Inside a boat's plastic hull, a motor drives a propeller shaft that runs in a brass tube. This part holds motor and tube on one line and carries the motor's heat, up to 12 W, into the tube, which is wet outside.

Datum: the shaft's axis and the motor's face; distances run aft.

- Motor: boss 12.97 mm across and 4.5 high, two M3 threads 25 mm apart, level with the axis. Torque 0.1 N m at most.
- Coupling: 16 mm across, from 6 to 24 mm. It must turn freely.
- Tube: its end is at 26.9 mm. The nose is 12.04 mm across, with a 45 degree shoulder starting 7.7 mm behind the end.
- Hull: two posts, 15 mm below the axis, 16 mm either side, at 15.4 mm, bored for 2.9 mm screws.
- The hull's wall stands at 38 mm.
- The motor's screws are driven from the tube's side, on the bench.

4,000 a year.

Alignment and heat both ask for one piece of metal between motor and tube. Its side view is the same all across, so I extrude it as a channel in 6063 aluminium and saw off 44 mm lengths.

The motor's wall is 4 mm thick and the tube's 8 mm, for a long press fit. A 4 mm floor joins them, with 3 mm under the coupling.

The bores are 13 mm for the motor's boss and 12 mm for the tube. As the motor's is the larger, both are drilled and reamed from that side in one setting, which puts them in line. A 45 degree countersink at the aft face takes the tube's shoulder and stops it at the right depth.

Two 6.5 mm holes in the tube's wall let a driver through to the motor's screws. The floor has two 3.4 mm holes over the hull's posts.

CAD program (CadQuery, mm):

```python
"""Motor mount. Pilots the motor's boss and the stern tube on one line, and leads the motor's heat into the wetted tube. The shaft's axis is x = z = 0; y runs forward, and the motor's face lies at y = 181.4"""

import cadquery as cq

SIDES = (-1, 1)  # port, starboard
SHAFT_Z = 46
M3_HOLE = 3.4
TUBE_Y = (58, 154.5)
BUSH_FLANGE = 2
WASHER_T = 0.8
COUPLING_L = 18
COUPLING_HUB = 7
END_PLAY = 0.1
SPINDLE_L = 13
MOTOR_BOSS = 13
MOTOR_HOLES = 25
MOUNT_W, MOUNT_Z, MOUNT_T, MOUNT_HUB, MOUNT_BORE, MOUNT_SCREW = 44, 31, 4, 8, 12, (16, 166)
COUPLING_Y = TUBE_Y[1] + BUSH_FLANGE + WASHER_T + END_PLAY
MOTOR_Y = COUPLING_Y + COUPLING_L - COUPLING_HUB + SPINDLE_L
MOUNT_Y = TUBE_Y[1] - MOUNT_HUB

DRIVER_HOLE, MOUNT_LEAD = 6.5, 0.3


def mount_section():
    """Corners (y, z, radius) of the channel, about the shaft's axis."""
    base, inner = MOUNT_Z - SHAFT_Z, MOTOR_Y - MOUNT_T
    return [(MOUNT_Y, base, 0.5), (MOTOR_Y, base, 0.5), (MOTOR_Y, 18, 1), (inner, 18, 1), (inner, base + MOUNT_T, 2), (TUBE_Y[1], base + MOUNT_T, 2), (TUBE_Y[1], 11, 1), (MOUNT_Y, 11, 1)]


mount = (
    cq.Workplane("YZ", origin=(-MOUNT_W / 2, 0, 0))
    .polyline([(y, z) for y, z, _ in mount_section()])
    .close()
    .extrude(MOUNT_W)
)
for y, z, radius in mount_section():
    mount = mount.edges("|X").edges(cq.selectors.NearestToPointSelector((0, y, z))).fillet(radius)

tube_wall = cq.Workplane("XZ", origin=(0, TUBE_Y[1], 0))
motor_wall = cq.Workplane("XZ", origin=(0, MOTOR_Y, 0))
motor_holes = [(s * MOTOR_HOLES / 2, 0) for s in SIDES]

mount = (
    mount.cut(tube_wall.circle(MOUNT_BORE / 2).extrude(MOUNT_HUB))
    .faces("<Y").edges("%CIRCLE").chamfer(MOUNT_LEAD)
)
mount = (
    mount.cut(motor_wall.circle(MOTOR_BOSS / 2).extrude(MOUNT_T))
    .faces(">Y").edges("%CIRCLE").chamfer(MOUNT_LEAD)
)
mount = (
    mount.cut(motor_wall.pushPoints(motor_holes).circle(M3_HOLE / 2).extrude(MOUNT_T))
    .cut(tube_wall.pushPoints(motor_holes).circle(DRIVER_HOLE / 2).extrude(MOUNT_HUB))
    .cut(
        cq.Workplane("XY", origin=(0, 0, MOUNT_Z - SHAFT_Z))
        .pushPoints([(s * MOUNT_SCREW[0], MOUNT_SCREW[1]) for s in SIDES])
        .circle(M3_HOLE / 2)
        .extrude(SHAFT_Z - MOUNT_Z)
    )
)

result = mount
```
